Please design the bracket that holds the servo motor behind a ball screw. Datum is the shaft's axis and the motor's front face.

The motor has a 60 mm square flange, a 49.96 mm spigot 3 mm long, and four M5 threads, 8 deep, at ±24.75 mm both ways. It weighs 1.35 kg and reaches 112 mm back. The bracket stands in a channel milled in a steel tie, 112 mm wide and 5 deep. The channel's floor is 35 mm below the axis and has two M6 threads, 48 mm to either side and 7 mm ahead of the motor's face. The channel is in line with the screw and should do the aligning. A 32 mm coupling begins 16 mm ahead of the motor's face.

Peak torque is 3.8 Nm. Dry, indoors; 150 a year.

The loads are small. The torque puts 3.8 / 0.096 = 40 N on each foot screw. The motor's overhang, 13 N at 56 mm behind the foot's rear edge, adds some 53 N each over the 7 mm from screw to edge. Position matters more, so I mill the bracket from 6061 in two set-ups and drill the foot holes in a jig.

It is a plate 14 mm thick, which stays 2 mm short of the coupling. An M5 x 20 screw then enters the motor by 6 of its 8 mm. A 50 mm bore with a 0.4 mm lead-in centres the spigot. The foot is 111.9 mm wide, so it drops into the channel with 0.1 mm of play and needs no dowels.

Above the foot the body narrows to 72 mm. That leaves two ears, 12 mm high, on which the M6 heads sit clear of the body and its 4 mm corner radius.

The model, in CadQuery:

```python
"""Motor mount."""

import cadquery as cq

SIDES = (-1, 1)
FRAME_TOP = 700
TIE = (150, 15)
PEDESTAL_FOOT = 112
PEDESTAL_PLAY = 0.1
SCREW_Z = 750
METRIC = {5: (0.8, 5.5, 8.5, 4), 6: (1, 6.6, 10, 5)}


def pedestal_outline(half, top):
    base, ear = FRAME_TOP + TIE[1] - SCREW_Z, (PEDESTAL_FOOT - PEDESTAL_PLAY) / 2
    return [(-ear, base), (ear, base), (ear, base + 12), (half, base + 12), (half, top), (-half, top), (-half, base + 12), (-ear, base + 12)]


def make_motor_mount():
    half, top, thickness = 36, 32, 14
    ledge = FRAME_TOP + TIE[1] + 12 - SCREW_Z

    # Plate with the motor's bore and its lead-in chamfer
    mount = (
        cq.Workplane("XY")
        .polyline(pedestal_outline(half, top))
        .close()
        .extrude(thickness)
        .faces(">Z")
        .workplane(origin=(0, 0, 0))
        .hole(50)
        .faces("<Z")
        .edges("%CIRCLE")
        .chamfer(0.4)
    )

    # Rounded top corners and the corners above the ears
    inner_corners = cq.selectors.BoxSelector((-half - 1, ledge - 1, 0), (half + 1, ledge + 1, thickness))
    mount = mount.edges("|Z").edges(">Y").fillet(3)
    mount = mount.edges("|Z").edges(inner_corners).fillet(4)

    # Motor screws
    mount = (
        mount.faces(">Z")
        .workplane(origin=(0, 0, 0))
        .rarray(2 * 24.75, 2 * 24.75, 2, 2)
        .hole(METRIC[5][1])
    )

    # Mount screws, down through the ears
    mount_screws = (
        cq.Workplane("XZ", origin=(0, ledge, 7))
        .pushPoints([(side * 48, 0) for side in SIDES])
        .circle(METRIC[6][1] / 2)
        .extrude(12)
    )
    return mount.cut(mount_screws)


result = make_motor_mount()
```
